Lift-off deckhouse of a salvage boat; 60 a year. In mm: y from its aft face, z from the aft deck, x from centre.

- Deck rim: 77.5 out, bevelled 45° from y 185, front y 207.5. Decks at z 0, and z 23 beyond y 59. Gaskets close to 2.1; the step's leans 19° forward, on a seat from y 59, z 3 to y 66, z 23, in a groove 77.5 to 81 out.
- Lower house, 120 wide, 70 high, enters 2 deep aft.
- Two 10 x 3 magnets: x ±22, y 197, underside z 37.
- Camera: axis y 138, screws 28 x 26, driver access; M16 gland y 100.
- Lamps: M3 at x ±70, y 178; M8 glands y 160.
- Side-light leads: y 161, z 92.
- Board: screws 68 x 32 about y 51, face z 105.
- Cable clip: x 45, screw y 8, z 72.
- Window panes 108 x 16, sides and front.
- Roof at most z 130. Sun, spray, knocks.

So many fixings on one shell favour printing at this volume. ASA stands up to sun, and the part is printed roof down, so the bosses under the roof grow upward from it. It is painted afterwards.

Walls and roof are 2 thick. The house is 160 wide and 210 long, so its walls pass 0.5 outside the deck's rim, and the roof is at z 117. The lower edge stops 2.1 above both decks and slopes with the step's gasket, so it closes on the foam instead of scraping down it.

The magnets sit in two lugs on the front wall. A 45° face lets each lug print without support. Pads 4 thick back the roof under the lamps, where a knock would bend it, and round the 5 mm driver hole on the camera's axis. A pillar on the aft wall takes the cable clip.

Five small windows on each side and five in front share one pane for each row. The roof falls 19 towards the front, over the last 24. That slope stands only 38° from the printer's bed, so it is printed on support and sanded before painting.

The model, in build123d:

```python
"""Upper house. y runs forward from the boat's transom and z up from its keel: the brief's zero lies at y 379, z 100."""

import math
from build123d import *

LENGTH, HALF_BEAM = 785, 100
DECK = 100  # main deck above the keel
STEP, STEP_Y = 23, 438  # the foredeck stands higher, from here on
FOREDECK = DECK + STEP
CEMENT = 0.1
HOUSE_WALL = 2
HOUSE_GAP = 2.1
GASKET_T = 3
LOWER_HALF, LOWER_Y, LOWER_ROOF = 60, 232, DECK + 70
UPPER_HALF, UPPER_Y, ROOF = 80, 379, DECK + 117
BEVEL_Y, BEVEL, BROW_DROP = 565, 24, 19
FRONT_Y = BEVEL_Y + BEVEL
SIDE_WINDOW, SIDE_WINDOW_PITCH, SIDE_WINDOW_Y, SIDE_WINDOW_Z = (8, 11), 18, 457, DECK + 99
FRONT_WINDOW, FRONT_WINDOW_PITCH, FRONT_WINDOW_Z = (10, 11), 20, DECK + 85
ROOF_HOLE, ROOF_PAD_T = 5, 4  # under the roof
COAMING_H = 14
STEP_RAKE = 7
STEP_SLOPE = math.degrees(math.atan2(STEP_RAKE, STEP - GASKET_T))
MAGNET_D, MAGNET_T, MAGNET_X, MAGNET_IN = 10, 3, 22, 13
MAGNET_POCKET, MAGNET_BOSS = MAGNET_D + 0.3, 15
MAGNETS = [(LOWER_Y + MAGNET_IN, DECK + COAMING_H), (FRONT_Y - MAGNET_IN, FOREDECK + COAMING_H)]
LAMP_X = 70
LAMP_Y = 557
LAMP_GLAND_Y, CAMERA_GLAND_Y = 539, 479
LOOM_CORE, LOOM_SPREAD = 1.5, 2  # the camera's six cores
LAMP_GLAND, CAMERA_GLAND = (8, 10, 12, (1, 3.5, 0)), (16, 18, 19, (6, LOOM_CORE, LOOM_SPREAD))  # thread, spanner size, height, and the seal's holes as tightened
SCREEN_Y = 531
SCREEN_Z = DECK + 94
SIDE_LIGHT_Y, SIDE_LEAD_Z, SIDE_LEAD_HOLE = SCREEN_Y + 9, SCREEN_Z - 2, 2.2  # a drop of silicone shuts the hole round the lead
PAN_Y = 517
CAMERA_BASE_HOLES = (28, 26)
BOARD_BOSS = (7, 10)
BOARD_PILOT = (2.3, 8.6)
HOUSE_LAYOUT = dict(middle=(0, 430), size=(76, 40), screws=(68, 32), pins={},
                    ports={"house": (-8, -12, 0), "button": (20, -12, 0), "camera": (0, 12, 0), "port lamp": (19, 12, 0), "starboard lamp": (-19, 12, 0),
                           "port light": (30, 0, 0), "starboard light": (-30, 0, 0)})
HOUSE_BOARD_Z = ROOF - HOUSE_WALL - BOARD_BOSS[1]
CLIP_W = 10
CLIP_HOLE = 11
CLIP_AT = (45, UPPER_Y + 19, LOWER_ROOF + 2)
CLEAR = {2: 2.4, 3: 3.4, 4: 4.5}  # clearance holes
UP = (0, 0, 1)
DOWN = (0, 0, -1)
SIDES = (-1, 1)
ON_BASE = (Align.CENTER, Align.CENTER, Align.MIN)


def cos(degrees):
    return math.cos(math.radians(degrees))


def tan(degrees):
    return math.tan(math.radians(degrees))


def facing(at, z, x=None):
    """A place with its z axis along z."""
    return Plane(origin=at, z_dir=z, x_dir=x).location


def grid(pitch, about=(0, 0)):
    return [(about[0] + i * pitch[0] / 2, about[1] + j * pitch[1] / 2) for j in SIDES for i in SIDES]


def block(xs, ys, zs, mode=Mode.ADD):
    with Locations((min(xs), min(ys), min(zs))):
        Box(abs(xs[1] - xs[0]), abs(ys[1] - ys[0]), abs(zs[1] - zs[0]), align=Align.MIN, mode=mode)


def boss(at, along, d, length, mode=Mode.ADD):
    with Locations(facing(at, along)):
        Cylinder(d / 2, length, align=ON_BASE, mode=mode)


def bore(at, along, d, depth):
    boss(at, along, d, depth, Mode.SUBTRACT)


def house_plan(inset):
    """Both houses seen from above."""
    corner = inset * tan(22.5)
    starboard = [(LOWER_HALF - inset, LOWER_Y + inset), (LOWER_HALF - inset, UPPER_Y + inset), (UPPER_HALF - inset, UPPER_Y + inset),
                 (UPPER_HALF - inset, BEVEL_Y - corner), (UPPER_HALF - BEVEL - corner, FRONT_Y - inset)]
    with BuildSketch() as plan:
        Polygon(*starboard, *[(-x, y) for x, y in reversed(starboard)], align=None)
    return plan.sketch


def on_slope(z, off=0):
    """(y, z) on the step gasket's seat, or on a line that runs off above it."""
    return STEP_Y + (z - DECK - GASKET_T) * tan(STEP_SLOPE) - off / cos(STEP_SLOPE), z


def magnet_lugs(wall_y, magnet):
    """Two lugs on the inside of an end wall."""
    y, z = magnet
    tip, top = y + math.copysign(MAGNET_BOSS / 2, y - wall_y), z + MAGNET_T + HOUSE_WALL
    with BuildSketch(*[Plane.YZ.offset(side * MAGNET_X) for side in SIDES]) as wedge:
        Polygon((wall_y, z), (tip, z), (tip, top), (wall_y, top + abs(tip - wall_y)), align=None)
    extrude(wedge.sketch, MAGNET_BOSS / 2, both=True)
    for side in SIDES:
        bore((side * MAGNET_X, y, z), UP, MAGNET_POCKET, MAGNET_T)


def upper_house_body(inset):
    brow = math.degrees(math.atan2(BROW_DROP, BEVEL))
    knee = BEVEL_Y - inset * tan(brow / 2)
    with BuildPart() as body:
        extrude(house_plan(inset), ROOF, dir=UP)
        with BuildSketch(Plane.YZ):
            Polygon((UPPER_Y + inset, DECK + HOUSE_GAP), (knee + 2 * BEVEL, DECK + HOUSE_GAP), (knee + 2 * BEVEL, ROOF - inset - 2 * BROW_DROP),
                    (knee, ROOF - inset), (UPPER_Y + inset, ROOF - inset), align=None)
        extrude(amount=HALF_BEAM, both=True, mode=Mode.INTERSECT)
    return body.part


def camera_screws():
    return grid(CAMERA_BASE_HOLES, (0, PAN_Y))


def board_screws(layout):
    return grid(layout["screws"], layout["middle"])


def board_bosses(layout, z, into):
    for x, y in board_screws(layout):
        boss((x, y, z), into, *BOARD_BOSS)
        bore((x, y, z), into, *BOARD_PILOT)


with BuildPart() as house:
    add(upper_house_body(0))
    add(upper_house_body(HOUSE_WALL), mode=Mode.SUBTRACT)
    with BuildSketch(Plane.YZ):  # over the foredeck; the sloping edge lies inside the step
        Polygon(on_slope(DECK, HOUSE_GAP), (LENGTH, DECK), (LENGTH, FOREDECK + HOUSE_GAP), on_slope(FOREDECK + HOUSE_GAP, HOUSE_GAP), align=None)
    extrude(amount=HALF_BEAM, both=True, mode=Mode.SUBTRACT)
    block((-LOWER_HALF - CEMENT, LOWER_HALF + CEMENT), (LOWER_Y, UPPER_Y + HOUSE_WALL), (DECK, LOWER_ROOF + CEMENT), Mode.SUBTRACT)
    magnet_lugs(FRONT_Y - HOUSE_WALL, MAGNETS[1])
    with BuildSketch(Plane.YZ):
        with Locations((SIDE_WINDOW_Y, SIDE_WINDOW_Z)):
            with GridLocations(SIDE_WINDOW_PITCH, 0, 5, 1):
                RectangleRounded(*SIDE_WINDOW, 1)
        with Locations((SIDE_LIGHT_Y, SIDE_LEAD_Z)):
            Circle(SIDE_LEAD_HOLE / 2)
    extrude(amount=HALF_BEAM, both=True, mode=Mode.SUBTRACT)
    with BuildSketch(Plane.XZ.offset(-FRONT_Y)):
        with Locations((0, FRONT_WINDOW_Z)):
            with GridLocations(FRONT_WINDOW_PITCH, 0, 5, 1):
                RectangleRounded(*FRONT_WINDOW, 0.8)
    extrude(amount=HOUSE_WALL, mode=Mode.SUBTRACT)
    for x, y in camera_screws():
        boss((x, y, ROOF - HOUSE_WALL), DOWN, 7, 6)
        bore((x, y, ROOF), DOWN, 2.3, 7)
    board_bosses(HOUSE_LAYOUT, HOUSE_BOARD_Z, UP)
    x, y, z = CLIP_AT  # a pillar on the aft wall for the loom's clip
    block((x - CLIP_W / 2, x + CLIP_W / 2), (UPPER_Y + HOUSE_WALL, y - CLIP_HOLE + CLIP_W / 2), (z, ROOF - HOUSE_WALL))
    bore((x, y - CLIP_HOLE, z), UP, 2.8, 9)
    boss((0, PAN_Y, ROOF - HOUSE_WALL), DOWN, 2 * ROOF_HOLE, ROOF_PAD_T)
    bore((0, PAN_Y, ROOF), DOWN, ROOF_HOLE, HOUSE_WALL + ROOF_PAD_T)  # the driver's way to the pan horn's screw, plugged afterwards
    bore((0, CAMERA_GLAND_Y, ROOF), DOWN, CAMERA_GLAND[0] + 0.3, HOUSE_WALL)
    for side in SIDES:
        bore((side * LAMP_X, LAMP_GLAND_Y, ROOF), DOWN, LAMP_GLAND[0] + 0.3, HOUSE_WALL)
        boss((side * LAMP_X, LAMP_Y - 1, ROOF - HOUSE_WALL), DOWN, 17, ROOF_PAD_T)  # takes a knock on the lamp
        bore((side * LAMP_X, LAMP_Y, ROOF), DOWN, CLEAR[3], HOUSE_WALL + ROOF_PAD_T)

result = house.part
```
